A small red pointer is glued into a brass ball, Ø20, cut flat to 17 mm along the pointer's axis. The ball rests on the edge of an 18 mm hole in the floor of a sealed box. Your part presses it down there from inside.

The pointer is Ø6, leans 21° from upright, and must swivel 5° each way for aiming before it is locked. Its rear end stands 11 mm from the ball's centre, and its leads leave there. Aiming and locking are done from outside, with the box shut, using two M3 screws that come up through the floor 15 mm to each side of the hole's centre. The box's end wall is 15 mm from that centre, parallel to the line of the screws. 400 a year.

Since the screws are worked from below with the box shut, the threads must be in this part; nobody can hold a nut inside. It is a plain 25 x 40 x 6 mm piece sawn from 6061-T6 flat bar, reamed, tapped and anodised black. Its 25 mm width leaves 2.5 mm to the end wall.

The ball is gripped between two equal circles: the floor's 18 mm hole and an 18 mm hole here. Each touches the ball 4.4 mm from its centre, so the holder floats 8.7 mm above the floor and the screws' pull goes wholly into the ball. Slightly loosened, they let it swivel; tightened, they lock it.

At the greatest lean, 26°, the ball's flat reaches to 58° from upright, and the contact circle lies at 64°. So the holder still bears on round surface. The hole also leaves room for the pointer's tail and leads. Two M3 threads run through the full 6 mm.

The part in CadQuery (millimetres):

```python
"""Pointer holder. Presses the ball into its seat in the floor; its screws are worked from outside."""

import cadquery as cq

BALL_SEAT = 18
HOLDER, HOLDER_SCREWS = (25, 40, 6), ((0, -15), (0, 15))

result = (
    cq.Workplane("XY")
    .box(*HOLDER, centered=(True, True, False))
    .faces(">Z")
    .workplane(origin=(0, 0, HOLDER[2]))
    .hole(BALL_SEAT)
    .pushPoints(HOLDER_SCREWS)
    .hole(3)
)
```
